- This panel closes one side of a toy tank's hull and carries its axles. The hull needs a left and a right one, so 6,000 a year.
- Datum: the floor, under the middle of the hull. x is along it, z is up.
- Deck: 3 mm thick, its middle plane at z = 26.3. Two tabs, 11 mm wide and 3 mm long, enter at x = ±27.
- Axles: 2 mm steel rods at x = ±32.5, z = 9.5 and at x = ±59.5, z = 21. They turn at up to 90 rpm.
- Pulleys run 0.5 mm outside the panel. A rubber band under them touches the floor and rises toward the end axles.
- Two braces meet the inner face at x = ±16, from z = 4.8 to 24.8.
- Loads: the band pulls each end axle with 3.4 N a side; a hand squeezes the hull with 50 N.
- The tank crosses a 3 mm mat edge. The outer face must look coloured without paint.

I make the outline symmetrical about its middle. The board, 3 mm MDF, has colour on one face only, and a symmetrical panel can be turned to serve either side with that face outward. It is laser-cut.

The axles run directly in the board, in 2.3 mm waxed holes. The end axles press with 3.4 / (2 x 3) = 0.6 MPa, low enough for a toy at 90 rpm, so no bushes are needed.

The keel is 70 mm long and clears the floor by 3.8 mm, enough for the mat. Beyond it the underside climbs to z = 16.8 at the ends. It stays above the band's rising run, so the band reaches a step before the wood does.

The slots are 11.25 x 3.25 mm. The top edge is at z = 30.8, which leaves 2.9 mm of board above each slot and closes it round the tab. Squeezed midway between the braces, the panel sees about 50 x 29 / 4 / 40.5 = 9 MPa.

The part in CadQuery (millimetres):

```python
"""Hull side. Its y is the height above the floor."""

import cadquery as cq

BOARD = 3  # MDF, sold with an orange foil on one face
PLAY = 0.25  # of a tab in its slot, filled by glue
GROOVE_D = 16  # the band stands 0.5 above the rims
AXLE_HOLE = 2.3  # plain bearing in the board, waxed
BAND_T = 1.5
HULL_L = 130
HULL_H = 27
HULL_END_H = 14
KEEL_L = 70
CLEARANCE = 3.8  # under the keel
BULWARK = 3  # the sides stand this far above the deck
DECK_TAB = 11
DECK_TAB_PITCH = 54
ROAD_PITCH = 65
IDLER_PITCH = 119
IDLER_RISE = 11.5  # above the road axles
BAND_R = GROOVE_D / 2 + BAND_T
ROAD_Z = BAND_R
IDLER_Z = ROAD_Z + IDLER_RISE
DECK_Z = CLEARANCE + HULL_H - BULWARK
AXLES = {  # x and z, in the order in which the band passes them after the drive pulley
    "front idler": (-IDLER_PITCH / 2, IDLER_Z),
    "front road wheels": (-ROAD_PITCH / 2, ROAD_Z),
    "rear road wheels": (ROAD_PITCH / 2, ROAD_Z),
    "rear idler": (IDLER_PITCH / 2, IDLER_Z),
}

top = CLEARANCE + HULL_H
half = [(KEEL_L / 2, CLEARANCE), (HULL_L / 2, top - HULL_END_H), (HULL_L / 2, top)]
side = (
    cq.Workplane("XY")
    .polyline(half + [(-x, y) for x, y in reversed(half)])
    .close()
    .pushPoints([(x, DECK_Z - BOARD / 2) for x in (-DECK_TAB_PITCH / 2, DECK_TAB_PITCH / 2)])
    .rect(DECK_TAB + PLAY, BOARD + PLAY)
    .pushPoints(list(AXLES.values()))
    .circle(AXLE_HOLE / 2)
    .extrude(BOARD)
)

result = side
```
